A hand-operated wafer prober has three fine screws: two drive slides at 1.25 mm a turn, and one squares the wafer at 0.5 mm a turn. One knob design is to serve all three.

- Shaft: 5.95 mm across, standing 15 to 17 mm out from the knob's inner face. It has a flat 2.5 mm from the axis, between 1.5 and 6.4 mm from that face.
- On the slides, the inner face runs against a bracket with a 6 mm hole. A spring holds it there with 3 to 14 N.
- In the tightest place a deck lies 17 mm below the axis. An opening for the fingers starts 7 mm out from the bracket.
- Fingers apply up to 25 N at the rim.
- Laboratory air, 18 to 28 °C.
- 120 a year.

Fine feel and finger room decide this knob. The grip is 26 mm across, so one turn is 82 mm at the rim, and 1 mm of finger movement shifts a slide by only 1.25 / 82 = 0.015 mm.

That grip clears the deck by just 4 mm. A hub 8 mm long therefore carries it out over the finger opening, which starts at 7 mm.

The hub is 16 mm across with a 6 mm bore. Its 5 mm wall gives thread for an M4 x 5 set screw, which ends 0.5 mm below the surface once it stands on the flat. The hole is 4 mm from the inner face, at the middle of the flat. At 18 mm overall, the knob covers the longest shaft end.

It is turned from 6061-T6 bar, which needs no tooling at 120 a year, and anodised because the hub's face rubs on the bracket.

The part in CadQuery (millimetres):

```python
"""Stage knob."""

import cadquery as cq

STAGE_GRUB = 4

knob = (
    cq.Workplane("XZ")
    .polyline([(3, 0), (8, 0), (8, 8), (12.5, 8), (13, 8.5), (13, 17.5), (12.5, 18), (3, 18)])
    .close()
    .revolve(360, (0, 0, 0), (0, 1, 0))
)
grub_hole = cq.Workplane("YZ", origin=(0, 0, STAGE_GRUB)).circle(4 / 2).extrude(10)
knob = knob.cut(grub_hole)

result = knob
```
